A robot vacuum's chassis has screws and cored holes in its front underside. This part hides them from dirt.

Datum: floor under the middle of the wheel axle; x backwards, z up; mm.

- Seat: chassis face at z 12. Peg 5 across at (-33, 0). Pilots for 2.2 screws at (-116, ±47), (-73, ±68), (-33, ±68).
- Cover: screw wells 6.7 across at (-124, ±76) and (-52, ±66); holes up to 4.5 across at (-114, ±69.2), (-89.2, ±61.1), (-84, ±49) and (-104.5, ±30).
- Leave free: battery door 42.4 × 95.4 at (-77, 0); caster, radius 21, at (-125, 0); contact seats 21 × 18 at (-118, ±32.5); brush collars 11.6 across at (-88, ±107); wheel wells from x -60, beyond y ±105; screw heads 4.2 across at (-106.4, ±50.4), (-75.4, ±97.1) and (-104, ±106.4); cliff sensors at (-143.6, ±35.8) and (-119, ±88), 12.9 wide over their barbs, which stand down to z 10.5 from radius 144.8 outwards.
- Bumper tabs 17 wide with round ends, at y ±64, come back to x -123.5.
- The side brushes' hubs turn below the part, within 30 of their collars' axes; their tops are at z 9.3.
- Stay within radius 150, ahead of x -21.5, above z 8.5.
- Load: scraping over sills.
- 100,000 a year.

The cover is a flat plate with many openings, and at 100,000 a year it is moulded in ABS. It is 2.2 mm thick, from z 9.8 to 12, with a radius of 144 mm and a straight rear edge at x -24. A 1 mm chamfer round its lower rim helps it over sills.

The caster's opening reaches 147 mm from the datum and the brush collars' 145 mm, so no bridge would remain outside them. They run out through the rim, as do those for the wheels and the bumper's tabs.

The two front screw wells are centred 145.4 mm from the datum, beyond the plate's round rim, which alone would leave about three quarters of each open. So a disc 9 mm across, of the plate's own thickness and with the same chamfer below, covers each well at (-124, ±76). The discs are added after the openings are cut, as they reach 2 mm into those for the bumper's tabs. They reach 149.9 mm from the datum, and clear the tabs by 1.4 mm and the cliff sensors by 1.7 mm.

The holes at (-84, ±49), 3.7 mm across, reach 0.9 mm into the battery door's opening. The door hides that edge, but for the 0.3 mm gap that it needs all round.

A 5.3 mm hole on the peg locates the plate, and six screws hold it. Their wells are 1.1 mm deep, which leaves 1.1 mm under each head. The heads are 1.8 mm high, so they stand 0.7 mm below the plate, 9.1 mm above the floor. Deeper wells would leave too little to clamp.

The model, in build123d:

```python
"""Bottom cover."""

import math
from build123d import *

LEFT, RIGHT = -1, 1
SIDES = (LEFT, RIGHT)
DRAFT = 0.5
UNDER_Z, FLOOR_Z, COVER_Z = 12, 14.5, 9.8
COVER_R = 144
COVER_SCREWS = [(x, s * y) for x, y in ((-116, 47), (-73, 68), (-33, 68)) for s in SIDES]
COVER_PEG = (-33, 0)
COVER_PEG_D = 5
SMALL_CLEAR = 2.4
BUMPER_TRAVEL = 4
GUIDE_PEG = (-136, 64)
GUIDE_TAB_R = 8.5
BRUSH = (-88, 107)
BRUSH_CASE_ANGLE, BRUSH_CASE_SCREWS = 108, [(5.5, -15), (5.5, 15), (59.5, 0)]
CASTER = (-125, 0)
WELL_R = 22
PACK, PACK_SIZE, DOOR_Y = (-77, 0), (37, 74, 37), 43.3
PAD = (-118, 32.5)
PAD_SEAT = (21, 18)
FRONT_WELLS, WELL_DISC_R = [(-124, s * 76) for s in SIDES], 4.5  # screw wells beyond the rim, and the discs that hide them


def polar(r, degrees, about=(0, 0)):
    return about[0] + r * math.cos(math.radians(degrees)), about[1] + r * math.sin(math.radians(degrees))


def bearing(a, b):
    """The direction from a to b."""
    return math.degrees(math.atan2(b[1] - a[1], b[0] - a[0]))


def swung(point, degrees, about=(0, 0)):
    return polar(math.dist(point, about), bearing(about, point) + degrees, about)


def poly(points, r=0):
    face = Face(Wire.make_polygon(points))
    return face.fillet_2d(r, face.vertices()) if r else face


def rect(x0, x1, y0, y1, r=0):
    (x0, x1), (y0, y1) = sorted((x0, x1)), sorted((y0, y1))
    return poly([(x0, y0), (x1, y0), (x1, y1), (x0, y1)], r)


def centred(at, w, h, r=0):
    return rect(at[0] - w / 2, at[0] + w / 2, at[1] - h / 2, at[1] + h / 2, r)


def disc(at, r):
    return Face(Wire.make_circle(r, Plane(origin=at)))


def hull(*circles):
    """The outline of a band drawn tight round circles (centre, radius)."""
    def leaves(a, b):
        d = math.dist(a[0], b[0])
        return bearing(a[0], b[0]) - math.degrees(math.acos((a[1] - b[1]) / d)) if d > abs(a[1] - b[1]) else None

    here, angle, edges = max(circles, key=lambda c: c[0][0] + c[1] + 0.001 * c[0][1]), 0.06, []
    runs = []
    while True:
        turn, then = min((((leaves(here, c) - angle) % 360, c) for c in circles if leaves(here, c) is not None), key=lambda t: t[0])
        if angle + turn > 360.06:
            break
        runs.append((here, then, angle := angle + turn))
        here = then
    for (a, b, angle), (_, _, next_angle) in zip(runs, runs[1:] + runs[:1]):
        arc = (next_angle - angle) % 360
        edges.append(Edge.make_line(polar(a[1], angle, a[0]), polar(b[1], angle, b[0])))
        edges.append(Edge.make_three_point_arc(*(polar(b[1], angle + arc * k / 2, b[0]) for k in range(3))))
    return Face(Wire(edges))


def common(a, b, r=0):
    face = (a & b).faces()[0]
    return face.fillet_2d(r, face.vertices()) if r else face


def prism(outline, z0, z1, draft=DRAFT):
    """The outline at z0, extruded to z1 and narrowing by the draft."""
    solid = Solid.extrude(outline, Vector(0, 0, z1 - z0))
    if draft:
        walls = [f for f in solid.faces() if abs(f.normal_at().Z) < 0.5]
        solid = solid.draft(walls, Plane.XY, math.copysign(draft, z1 - z0))
    return solid.moved(Pos(0, 0, z0))


def slab(outline, z0, z1):
    return prism(outline, z0, z1, 0)


def turned(profile, at=(0, 0), start=0, arc=360):
    """A profile of (radius, z) revolved about z."""
    return Solid.revolve(Face(Wire.make_polygon([(r, 0, z) for r, z in profile])), arc, Axis.Z).moved(Pos(*at) * Rot(0, 0, start))


def cut(features):
    add(features, mode=Mode.SUBTRACT)


def in_brush_case(side, at):
    """Where a point of a side gearbox lies in the plan."""
    x, y = swung(at, -side * BRUSH_CASE_ANGLE)
    return BRUSH[0] + x, side * BRUSH[1] + y


def sunk_hole(at):
    return turned([(0, COVER_Z), (2.4, COVER_Z), (2.4, COVER_Z + 1.1), (SMALL_CLEAR / 2, COVER_Z + 1.1), (SMALL_CLEAR / 2, UNDER_Z), (0, UNDER_Z)],
        at)


def door_outline(gap):
    return centred(PACK, PACK_SIZE[0] + 5.4 + 2 * gap, 2 * (DOOR_Y + 4.4 + gap), 3)


with BuildPart() as cover:
    add(slab(common(disc((0, 0), COVER_R), rect(-180, -24, -180, 180)), COVER_Z, UNDER_Z))
    chamfer(cover.edges().group_by(Axis.Z)[0], 1)
    openings = [door_outline(0.3), hull((CASTER, WELL_R + 0.3), ((-170, 0), WELL_R + 0.3)), disc(COVER_PEG, COVER_PEG_D / 2 + 0.15)]
    for s in SIDES:
        hub, tab = (BRUSH[0], s * BRUSH[1]), GUIDE_TAB_R + 1
        openings += [rect(-63, 0, s * 103, s * 180, 4), rect(-180, GUIDE_PEG[0] + tab + BUMPER_TRAVEL, s * (GUIDE_PEG[1] - tab),
            s * (GUIDE_PEG[1] + tab), 2), hull((hub, 6.5), ((1.2 * hub[0], 1.2 * hub[1]), 6.5))]
        openings += [disc(at, 2.6) for at in (in_brush_case(s, screw) for screw in BRUSH_CASE_SCREWS) if math.hypot(*at) < COVER_R]
        openings += [rect(PAD[0] - PAD_SEAT[0] / 2 - 0.3, PAD[0] + PAD_SEAT[0] / 2 + 0.3, s * 10, s * (PAD[1] + PAD_SEAT[1] / 2 + 0.3), 2)]
    cut([slab(outline, 0, FLOOR_Z) for outline in openings] + [sunk_hole(at) for at in COVER_SCREWS])
    # added last, since they reach into the openings for the bumper's tabs; chamfered below like the rim
    add([turned([(0, COVER_Z), (WELL_DISC_R - 1, COVER_Z), (WELL_DISC_R, COVER_Z + 1), (WELL_DISC_R, UNDER_Z), (0, UNDER_Z)], at)
        for at in FRONT_WELLS])

result = cover.part
```
